- Takes the drive for a robot's last wrist joint through the forearm, from a belt pulley at the back to a gear at the front.
- Datum: rear face of the rear ball bearing (10 x 19 x 5); forward is positive.
- Pulley: bore 9.98 mm, from 0 to −12, held by a circlip; key 3 x 3 x 7 at −6.5.
- Front: needle bearing for a 10 mm shaft, without an inner ring, from 582 to 592.
- Gear: bore 9.98 mm, from 593.5 to 601.5; key 3 x 3 x 7 at 597.
- In between, the shaft runs inside a tube of 17 mm bore that turns at another speed; from 556 to 581 its bore is only 11 mm.
- Screw heads lie at 604, a cover at −18.
- Torque 1.4 N m peak; up to 750 rpm. Greased.
- 1,000 a year.

The needles run straight on this shaft, so its surface must be hard and ground. Bought hardened shafting of 10 mm has that already; only the ends, the circlip groove and two keyseats need machining.

One diameter from end to end serves both bearings, the pulley and the gear, which grip with 0.02 mm. The shaft is 617.5 mm long, from 601.5 to −16, and ends 2 mm or more from the screw heads and the cover.

Strength is no issue: 1.4 N m gives 7 MPa. Stiffness matters more, since twist shows up at the tool. Over the 603.5 mm between the keys it is 1,400 × 603.5 / (80,000 × 982) = 0.011 rad, or 0.6° at peak torque, before the gears that follow reduce it. The shaft keeps 3.5 mm from the tube round it, but only 0.5 mm where the bore narrows to 11 mm. That is enough, as the needle bearing 1 mm further on holds the shaft central there.

The keyseats are 1.8 mm deep. The groove behind the pulley is 9.6 mm across.

The model, in CadQuery:

```python
"""Inner drive shaft, along z, which points to the rear; the brief's datum lies at z = 182, so a place p in the brief is z = 182 - p."""

import cadquery as cq

FOREARM = 550  # elbow to the wrist centre
LEAD_IN = 0.3

KEY_3 = (3, 3, 7, 1.8)  # DIN 6885 A: width, height, length, sunk


def keyseat(key, d, z):
    width, height, length, sunk = key
    return (
        cq.Workplane("YZ", origin=(d / 2 - sunk, 0, z))
        .slot2D(length, width, 90)
        .extrude(height)
    )


BELT_X = {5: 176.5, 6: 188.5}
INNER_GEAR_START = 130.5
CLIP_AT = 194
DIAMETER = 10
START, END = INNER_GEAR_START - FOREARM, 198
INNER_KEYS = [(KEY_3, DIAMETER, 135 - FOREARM), (KEY_3, DIAMETER, BELT_X[6])]

shaft = (
    cq.Workplane("XY", origin=(0, 0, START))
    .circle(DIAMETER / 2)
    .extrude(END - START)
    .faces("<Z or >Z")
    .chamfer(LEAD_IN)
)

# clip groove
groove = (
    cq.Workplane("XY", origin=(0, 0, CLIP_AT - 0.25))
    .circle(DIAMETER / 2 + 1)
    .circle(9.6 / 2)
    .extrude(1.3)
)
shaft = shaft.cut(groove)

for key in INNER_KEYS:
    shaft = shaft.cut(keyseat(*key))

result = shaft
```
